Relays, breakers and terminals of an outdoor circuit breaker need a carrier on the cabinet's right-hand wall. They are fitted and serviced from the rear door. Measure from that wall's inner face, the floor's top and the door frame's inner face.

The mounting face lies 127 mm in from the door frame. Three 35 mm hat rails, 100 long, have their middles 56.8 mm from the wall, at heights of 91, 210 and 345. Each takes two M4 screws 76 mm apart, through 1 mm of rail. Three cable saddles take M4 screws 113 mm from the wall, at heights of 241, 301 and 377. Everything together weighs about 1 kg, is jolted at every operation, and must be earthed through its rails.

The mechanism begins 139.8 mm from the wall. Its hand-charging grip, 25.4 mm thick, passes through the panel's plane; at the end of its stroke the grip's axis is 144 mm from the wall and 112 mm up. Fingers need 20 mm beside it. Make 600 a year.

The devices are light, so access and threads decide this panel. It is one piece of S235, laser-cut, folded to an angle and tapped.

The face is 124 mm wide and 340 high, and stops 16 mm short of the mechanism. Nobody could hold a nut behind it through that gap, so all nine M4 holes are tapped in the panel. At 4.76 mm thick they have almost seven turns of thread; a 1.9 mm sheet would have fewer than three. The thickness also stiffens the face, which is held along one side only.

A 30 mm leg is folded forward, away from the devices, and welded flat to the cabinet's wall. The rails' seats are masked during painting, so the rails touch bare steel.

The grip would pass 7.5 mm from the panel's straight edge. A notch 17 mm wide and 105 high in the lower corner widens that to about 24 mm, enough for fingers.

The part in CadQuery (millimetres):

```python
"""Control panel.

The origin lies on the wall's inner face, in the mounting face and at the panel's mid-height, 228 above the floor's top;
y points to the rear door, and z up. RAIL_X and TRUNK_X are measured from the cabinet's middle, and the heights PANEL_Z,
RAIL_ZS and those of the saddles from the cabinet's lower edge, 27 below the floor's top.
"""

import cadquery as cq

GAUGE_12 = 2.66
PLATE_5 = 4.76
CAB_W = 585
CAB_IN = CAB_W - 2 * GAUGE_12
PANEL_W = 124
PANEL_H = 340
PANEL_Z = 255
PANEL_LEG = 30
PANEL_NOTCH_W, PANEL_NOTCH_H = 17, 105  # room for the fingers round the hand lever's grip
RAIL_L = 100
RAIL_END = 12
RAIL_X = 233
RAIL_ZS = (372, 237, 118)
RAIL_SCREWS = [(RAIL_X + i * (RAIL_L / 2 - RAIL_END), z) for z in RAIL_ZS for i in (-1, 1)]
SADDLE_L = 22
TRUNK_X = CAB_IN / 2 - PANEL_W + SADDLE_L / 2
PANEL_SADDLES = [(TRUNK_X, z) for z in (268, 328, 404)]  # they keep the trunk clear of the panel's edge

t = PLATE_5
panel = (
    cq.Workplane("XY")
    .moveTo(-PANEL_W, 0)
    .lineTo(-2 * t, 0)
    .tangentArcPoint((0, -2 * t), relative=False)
    .lineTo(0, -PANEL_LEG)
    .lineTo(-t, -PANEL_LEG)
    .lineTo(-t, -2 * t)
    .tangentArcPoint((-2 * t, -t), relative=False)
    .lineTo(-PANEL_W, -t)
    .close()
    .extrude(PANEL_H / 2, both=True)
)
notch = (
    cq.Workplane("XZ")
    .center(-PANEL_W, -PANEL_H / 2)
    .rect(2 * PANEL_NOTCH_W, 2 * PANEL_NOTCH_H)
    .extrude(t)
    .edges("|Y")
    .fillet(10)
)
holes = (
    cq.Workplane("XZ")
    .pushPoints([(x - CAB_IN / 2, z - PANEL_Z) for x, z in RAIL_SCREWS + PANEL_SADDLES])
    .circle(4 / 2)  # M4
    .extrude(t)
)

result = panel.cut(notch).cut(holes)
```
